A free-running track wheel turns on two 6204 bearings, and this fixed axle carries them in a sliding fork. From the wheel's middle, the bearings (20 mm bore, 14 mm wide) are centred at 15 mm on each side. Between each bearing and the fork's cheek, a loose spacer (28 mm outside, 20.5 mm bore, 14.4 mm long) fills the room but for 0.1 mm, and the seal's lip runs on it. The fork's cheeks lie from 36.5 to 44.5 mm and have 20.3 mm holes. Beyond them, the guides' walls stand at 45 mm while the fork is drawn back; with the fork run out, nothing covers the axle's ends. Track tension pulls on the wheel with 4 kN, always in the same direction. Lip seals cover the bearings, but the ends are open to mud. The yearly need is 300.

Bearings and fork set the diameter, so what remains is whether 20 mm is strong enough. Each bearing passes on 2 kN, 25.5 mm inside the middle of its cheek, which gives 51 N m. On a 20 mm round that is 65 MPa, well within C45.

I keep the axle plain, with no shoulders or grooves. It can then be pushed through cheeks, spacers and bearings from one side. It is turned over its whole length in one chucking and faced at the other end in a second. Then it is ground to 20.01 mm, which grips the inner rings. The spacers hold these between the cheeks, so that the axle can't wander sideways, and it still passes through the cheeks. At 89 mm it ends flush with the fork, 0.5 mm short of the guide walls on each side. Both ends have a 0.5 mm chamfer to start them in the bearings. The steel stays bare and oiled, since a coating would spoil the fit.

The model, in CadQuery:

```python
"""Idler axle. It lies along z with one end at z = 0; the wheel's middle is at z = 44.5."""

import cadquery as cq

LEAD = 0.5  # chamfer on turned edges
K5 = 0.01  # a ground journal over its nominal size: tight in a bearing
GUIDE_T = 5
GUIDE_Y = 50
FORK_PLAY = (0.5, 0.75)
FORK_Y = GUIDE_Y - GUIDE_T - FORK_PLAY[0]


def make_idler_axle():
    return (
        cq.Workplane("XY")
        .circle((20 + K5) / 2)
        .extrude(2 * FORK_Y)
        .faces("<Z or >Z")
        .edges()
        .chamfer(LEAD)
    )


result = make_idler_axle()
```
